This plunger works in the height valve of a surface plate that floats on air. A lever follows the plate and moves it. We need 120 a year.

Heights are from the lower edge of the 5 mm supply seat.

- **Ball:** 7 mm, steel, closes the seat from below. The plunger pushes it down to fill. Raised, the plunger must vent the outlet to the room.
- **Guide:** 8 mm bore from 2 to 22.3 mm, open to the room above. A 4 mm outlet passage enters at 7 mm.
- **Return spring:** 7.4 mm outside, 5.6 mm inside, standing at 2 mm.
- **Seal:** O-ring 5.3 x 1.5 mm.
- **Lever:** flat underside, at 31 mm when all is shut. It tilts 10.5° one way, letting the plunger sink 2.8 mm, and 13° the other way.

The lever presses with 56 N, in dry air at 5.5 bar. Shut-off must repeat within 0.08 mm and not leak.

This part is a push rod, an exhaust seat and a vent in one. I turn it from C360 brass, because the vent is a 2.2 mm hole 25 mm deep, over 11 diameters, and this brass breaks into short chips.

- **Nose:** 3.8 mm leaves 0.6 mm all round in the seat for supply air. At 12.5 mm long, it keeps the spring's shoulder 1.6 mm above the outlet passage when lowest.
- **Length, 30.1 mm:** with all shut, the vent's rim meets the ball at 0.9 mm and the lever is at 31 mm.
- **Groove:** 5.3 mm across its floor, it squeezes the cord by only 0.15 mm, since friction would spoil the repeatability.
- **Vent:** a 1.5 mm cross hole, 24 mm from the tip, lies above the guide when the plunger lifts.
- **Top:** an R8.4 dome keeps the tilted lever off the plunger's edge.

Even 56 N on the nose's 7.5 mm² is only 7 MPa.

The part in CadQuery (millimetres):

```python
"""Plunger. Its hollow nose is the exhaust seat.

Heights here are from the nose's tip, which stands 0.9 mm above the supply seat's lower edge when all is shut.
"""

import math

import cadquery as cq

CONE = 0.3  # height of a 118 degree drill point, in diameters
GUIDE_D = 8
PLUNGER_D, PLUNGER_L, NOSE_D, NOSE_L, BLEED_D, BLEED_DEPTH, DOME_H = 7.95, 30.1, 3.8, 12.5, 2.2, 25, 1
GLAND_D = 5.3
GLAND_W = 2
GLAND_Z = 14
EXHAUST_D = 1.5
EXHAUST_Z = 24

dome_r = ((PLUNGER_D / 2) ** 2 + DOME_H**2) / (2 * DOME_H)
dome_mid = (PLUNGER_D / 4, PLUNGER_L - dome_r + math.sqrt(dome_r**2 - (PLUNGER_D / 4) ** 2))

plunger = (
    cq.Workplane("XZ")
    .lineTo(NOSE_D / 2, 0)
    .lineTo(NOSE_D / 2, NOSE_L)
    .lineTo(PLUNGER_D / 2, NOSE_L)
    .lineTo(PLUNGER_D / 2, PLUNGER_L - DOME_H)
    .threePointArc(dome_mid, (0, PLUNGER_L))
    .close()
    .revolve(360, (0, 0, 0), (0, 1, 0))
)

gland = (
    cq.Workplane("XY", origin=(0, 0, GLAND_Z))
    .circle(GUIDE_D / 2)
    .circle(GLAND_D / 2)
    .extrude(GLAND_W)
)

# blind hole up the nose, with the drill's point
bleed = (
    cq.Workplane("XZ")
    .polyline([(0, 0), (BLEED_D / 2, 0), (BLEED_D / 2, BLEED_DEPTH), (0, BLEED_DEPTH + CONE * BLEED_D)])
    .close()
    .revolve(360, (0, 0, 0), (0, 1, 0))
)

exhaust = (
    cq.Workplane("YZ", origin=(0, 0, EXHAUST_Z))
    .circle(EXHAUST_D / 2)
    .extrude(PLUNGER_D, both=True)
)

result = plunger.cut(gland).cut(bleed).cut(exhaust)
```
